Spilled samples must not reach a centrifuge's motor, and the same piece has to carry that motor on its soft mounts. Measure from the rotor axis and the top of the bowl's floor. The floor is 2.2 mm thick with a 73 mm opening. A silicone ring, 65 mm in the bore, is to be squeezed from 1.5 to 1.2 mm against its underside. Six housing bosses, spaced evenly from the rear on an 89 mm circle, end 9.5 mm down.

Four grommets, spaced likewise on a 52 mm circle, carry about 0.2 kg. Each is 12 mm across and 6 mm high with a 5.8 mm bore, its top 6.2 mm down, and wants 0.4 mm of squeeze. The motor's plate and screws reach 11 mm up within an 18 mm radius. A 6.1 mm sleeve turns through the middle and may swing 1.5 mm off centre; above it a 25 mm collar has its underside 18.5 mm up. 20,000 a year.

Everything here can face up or down, so the cover is a straight-pull moulding in ABS V0.

A tower 45 mm across rises 15 mm through the floor to clear the motor's plate. Its top falls 0.6 mm toward the edge, so liquid runs off. Round the middle opening stands a 1.5 mm upstand, 2 mm below the collar that shelters it. The opening is 13 mm across and leaves 3.4 mm round the sleeve, more than twice its expected swing at full speed.

The flange lies 1.2 mm under the floor. Six ears stop hard on the housing's bosses, so the ring's squeeze doesn't depend on how tight the screws are.

The grommets are treated the same way: each slips over a post that ends 0.4 mm short of its lower face, and a washer screwed against the post's end sets the squeeze. A ring round each post bears on the grommet's top.

CAD program (build123d, mm):

```python
"""Motor cover, as it sits in the centrifuge. The rotor's axis is Z, up from the bench; the top of the bowl's floor is at floor_z, and the rear is +Y."""

from math import cos, radians, sin, tan
from build123d import *

wall = 2.2
draft = 0.7
floor_z = 57
plate_t = 1.5
plate_z = 47
mount_r = 26  # with 8 N/mm each, all critical speeds lie under 4700 rpm
mounts = [(mount_r, 0), (0, mount_r), (-mount_r, 0), (0, -mount_r)]
grommet_bore = 5.8
grommet_h = 6
grommet_squeeze = 0.4
grommet_z = plate_z + (plate_t - grommet_h) / 2
mount_z = grommet_z + grommet_squeeze
cover_r, tower_r, cover_top, cover_t = 32.5, 22.5, 72, 2
neck_r, neck_top, cover_fall = 6.5, 73.5, 0.6  # an upstand under the hub's collar, on a top that sheds spills
cover_z = 45.5
flange_r = 39
gasket_z = floor_z - wall - 1.2
cover_screws = [(44.5 * cos(radians(a)), 44.5 * sin(radians(a))) for a in range(90, 450, 60)]
pilot = 2.4
clear = 3.3


def post(at, d, z0, z1, taper=draft):
    """A drafted boss or core pin: d across at z0, wider toward z1."""
    h = abs(z1 - z0)
    plane = Plane((*at, z0), z_dir=(0, 0, z1 - z0))
    return Solid.make_cone(d / 2, d / 2 + h * tan(radians(taper)), h, plane) if taper else Solid.make_cylinder(d / 2, h, plane)


def pilot_hole(at, z, depth):
    return post(at, pilot, z - 1, z + depth, -0.5)


with BuildPart() as cover:
    with BuildSketch(Plane.XZ) as half:
        t, shoulder = cover_t, (tower_r - 0.8, cover_top - cover_fall)
        Polygon((neck_r, neck_top), (neck_r + 1.5, neck_top), (neck_r + 1.7, cover_top), shoulder, (tower_r, floor_z), (cover_r - 3.5, floor_z),
                (cover_r - 2.5, floor_z + 1), (cover_r - 0.1, floor_z + 1), (cover_r, gasket_z), (flange_r - 0.2, gasket_z), (flange_r, cover_z),
                (flange_r - t, cover_z), (flange_r - t - 0.2, gasket_z - t), (cover_r - t, gasket_z - t), (cover_r - t - 0.1, floor_z - t),
                (tower_r - t, floor_z - t), (tower_r - t - 0.7, cover_top - cover_fall - t), (neck_r + 0.1, cover_top - t), align=None)
        fillet(half.vertices().sort_by_distance(shoulder)[0], 2)
    revolve(axis=Axis.Z)
    with Locations(*mounts):  # a post through each grommet, and a ring that seats it
        ceiling, seat = floor_z - t + 0.5, grommet_z + grommet_h
        add([post((0, 0), grommet_bore, mount_z, ceiling, 0.5), post((0, 0), 10.6, seat, ceiling) - post((0, 0), 8.2, ceiling, seat)])
        add(pilot_hole((0, 0), mount_z, floor_z - t - mount_z), mode=Mode.SUBTRACT)
    with BuildSketch(Plane.XY.offset(cover_z)):  # ears
        with PolarLocations(flange_r + 2.5, len(cover_screws), 90):
            Rectangle(8, 10)
        with Locations(*cover_screws):
            Circle(4)
            Circle(clear / 2, mode=Mode.SUBTRACT)
    extrude(amount=cover_t)

result = cover.part
```
